A servo motor's round steel stator, 113.2 mm across and 50 mm long, sits from 22 to 72 mm in this 94 mm long body, which must carry away about 67 W in still air and hold 13.8 N m up to 130 °C. From the front end: brackets with 112.96 mm spigots, 3 mm high, enter both ends and are held by four M5 screws each at radius 66, 30° anticlockwise from each centre plane as seen from the rear; a 4 mm tab on the stator reaches radius 58, 30° to the left of straight down in the same view; and four M8 mounting bolts pass the corners at 51.3 mm from each centre plane, inside a 130 mm square. On top, 63 mm above the axis, a terminal box needs four M3 threads on a 27 mm square centred at 73 mm and a 10 mm lead hole at 83.4 mm. It is hosed down daily, and 20,000 are needed a year.

Almost everything here runs the full length, so it is an extrusion in 6063-T6, cut off and bored. The M5 screw holes, tab groove and fins come from the die; the M3 holes and the lead hole are drilled from the top.

The extruded bore is 111 mm. Boring it to 113 from the rear leaves a 1 mm shoulder at 22 mm that stops the stator. The stator is 0.2 mm larger than the bore and goes in with the frame hot. At 130 °C the grip falls by 0.0013 × 110 = 0.14 mm, so 0.06 mm remains, and the tab stops any slip.

Each side has nine main grooves, 3.5 mm wide at 6.5 mm pitch. They are 3.5 mm deep in the middle, where 3 mm of wall is left over the stator, and 5.5 mm further out. Together they add about 75 mm of surface to a flat that is 78 mm wide. They help little in still air, which hardly moves in such narrow grooves. Painted black, at 100 °C in air of 40 °C, the frame's outline of 0.045 m² sheds about 14 W/m²K × 0.045 × 60 = 38 W by air and radiation, and the grooves at most 5 W more. That is 24 W short of the 67 W, and the rest has to leave through the front bracket. The machine's designer is therefore asked to bolt the bracket to bare aluminium, at least a plate 250 mm square and 10 mm thick with air on both sides. With about 10 K lost on the way, the plate can reach 90 °C, where its 0.1 m² of free surface sheds 6 W/m²K × 0.1 × 50 = 30 W, enough for the 24 W. The hollow corners have a 12 mm radius round the M8 bolts, which leaves room for heads and a wrench. The top stays flat for the terminal box.

CAD program (CadQuery, mm):

```python
"""Finned frame."""

import math
import cadquery as cq

LEAD = 0.5  # lead-in chamfers
COARSE = {2.5: 0.45, 3: 0.5, 4: 0.7, 5: 0.8, 6: 1.0, 8: 1.25}
ROUND_STACK = 113
STACK_STOP = 1
STACK_KEY = dict(w=4, r=58, play=0.3, angle=240)  # a tab on every round sheet, in a groove of the frame
SHELL_18 = dict(pitch=27)
HOUSED = dict(hollow=39, hollow_r=12, tie_r=66, tie_angle=30, tie=5, tie_thread=15, spigot=3, lead_hole=10)
FINNED = dict(half=63, front=13, frame=94, power=(0, 86), power_y=63, box_screw=3, lead_z=96.4)
CORNER_LINES = (20, 45, 70)  # fine grooves in the finned frame's hollow corners
FIN_PITCH, FIN_GAP, FIN_ROOT, FIN_DEPTH, FINS = 6.5, 3.5, 59.5, 5.5, 9
GROOVE_W = 1.8
FINS_MOTOR = dict(frame=FINNED, start=35)


def tan(degrees):
    return math.tan(math.radians(degrees))


def polar(r, degrees):
    return r * math.cos(math.radians(degrees)), r * math.sin(math.radians(degrees))


def circle_of(r, count, first=0):
    return [polar(r, first + k * 360 / count) for k in range(count)]


def corners(w, h):
    return [(w / 2, h / 2), (-w / 2, h / 2), (-w / 2, -h / 2), (w / 2, -h / 2)]


def turned(profile):
    """Revolves a closed profile of (r, z)."""
    return cq.Workplane("XZ").polyline(profile).close().revolve(360, (0, 0), (0, 1))


def tap_drill(d):
    return round(d - COARSE[d] + 0.001, 1) if d > 2.5 else d - COARSE[d]


def tap_room(d):
    """Drilled depth beyond a blind thread."""
    return 3 * COARSE[d]


def tapped(d, z0, z1):
    """A blind thread from z0 to z1."""
    way = math.copysign(1, z1 - z0)
    drill = tap_drill(d) / 2
    end = z1 + way * tap_room(d)
    return turned([(0, z0), (d / 2, z0), (d / 2, z1), (drill, z1), (drill, end), (0, end + way * drill / tan(70))])


def hollow_square(half, height):
    """The frame's outline: a square whose corners leave room for the mounting bolts."""
    hollow = HOUSED["hollow"]

    def reach(edge):
        return max(abs(edge.Center().x), abs(edge.Center().y))

    return (
        cq.Workplane("XY")
        .rect(2 * half, 2 * hollow)
        .extrude(height)
        .union(cq.Workplane("XY").rect(2 * hollow, 2 * half).extrude(height))
        .edges("|Z")
        .filter(lambda e: reach(e) > half - 0.01)
        .fillet(2)
        .edges("|Z")
        .filter(lambda e: reach(e) < hollow + 0.01)
        .fillet(HOUSED["hollow_r"])
    )


def tie_points(turn=0):
    return circle_of(HOUSED["tie_r"], 4, HOUSED["tie_angle"] + turn)


def free_lobes():
    return tie_points(90 - 2 * HOUSED["tie_angle"])


def fin_grooves(half):
    """Place across the side, and distance of the floor from the axis, of each groove between fins."""
    places = [FIN_PITCH * (k - (FINS - 1) / 2) for k in range(FINS)]
    deep = [(y, max(math.sqrt(FIN_ROOT ** 2 - max(abs(y) - FIN_GAP / 2, 0) ** 2), half - FIN_DEPTH)) for y in places]
    return deep + [(way * (places[-1] + FIN_PITCH), half - 1.2) for way in (-1, 1)]


def stack_key(height, play=0):
    return (
        cq.Workplane("XY")
        .center(STACK_KEY["r"] - 4, 0)
        .rect(8 + 2 * play, STACK_KEY["w"] + play)
        .extrude(height)
        .edges("|Z")
        .fillet(0.5)
        .rotate((0, 0, 0), (0, 0, 1), STACK_KEY["angle"])
    )


def small_grooves(half):
    """Centres of the fine round grooves, in the hollow corners and along the top and bottom."""
    points = []
    for turn in (45, 135, 225, 315):
        x, y = polar((HOUSED["hollow"] + HOUSED["hollow_r"]) * math.sqrt(2), turn)
        for angle in CORNER_LINES:
            dx, dy = polar(HOUSED["hollow_r"] - 0.4, turn + 135 + angle)
            points.append((x + dx, y + dy))
    return points + corners(2 * (HOUSED["hollow"] - 6), 2 * half)


def frame_section(h):
    """The frame as extruded."""
    half, height = h["half"], h["frame"]
    fins = (
        cq.Workplane("XY")
        .pushPoints([(side * (floor + 10), y) for side in (-1, 1) for y, floor in fin_grooves(half)])
        .rect(20, FIN_GAP)
        .extrude(height)
        .edges("|Z")
        .fillet(1.1)
    )
    return (
        hollow_square(half, height)
        .cut(cq.Workplane("XY").circle(ROUND_STACK / 2 - STACK_STOP).extrude(height))
        .cut(stack_key(height, STACK_KEY["play"]))
        .cut(cq.Workplane("XY").pushPoints(tie_points()).circle(tap_drill(HOUSED["tie"]) / 2 - 0.2).extrude(height))
        .cut(cq.Workplane("XY").pushPoints(free_lobes()).circle(3).extrude(height))
        .cut(cq.Workplane("XY").pushPoints(small_grooves(half)).circle(GROOVE_W / 2).extrude(height))
        .cut(fins)
    )


def box_screws(h):
    """x and z of the screws that hold the terminal box."""
    px, pz = h["power"]
    return [(px + x, pz + z) for x, z in corners(SHELL_18["pitch"], SHELL_18["pitch"])]


def box_seat(h, z0):
    """Threads and lead hole for the terminal box, in a piece that starts at z0."""
    origin = (0, h["power_y"], -z0)
    screws = cq.Workplane("XZ", origin=origin).pushPoints(box_screws(h)).circle(h["box_screw"] / 2).extrude(12)
    lead = (
        cq.Workplane("XZ", origin=origin)
        .center(h["power"][0], h["lead_z"])
        .circle(HOUSED["lead_hole"] / 2)
        .extrude(12)
    )
    return screws.union(lead)


m = FINS_MOTOR

h, r = m["frame"], ROUND_STACK / 2
tube = frame_section(h)
for end, way, stop in ((0, 1, HOUSED["spigot"] + 1), (h["frame"], -1, m["start"] - h["front"])):
    tube = tube.cut(turned([(0, end), (r + LEAD, end), (r, end + way * LEAD), (r, stop), (0, stop)]))
    thread = tapped(HOUSED["tie"], end, end + way * HOUSED["tie_thread"])
    for x, y in tie_points():
        tube = tube.cut(thread.translate((x, y, 0)))
tube = tube.cut(box_seat(h, h["front"]))

result = tube
```
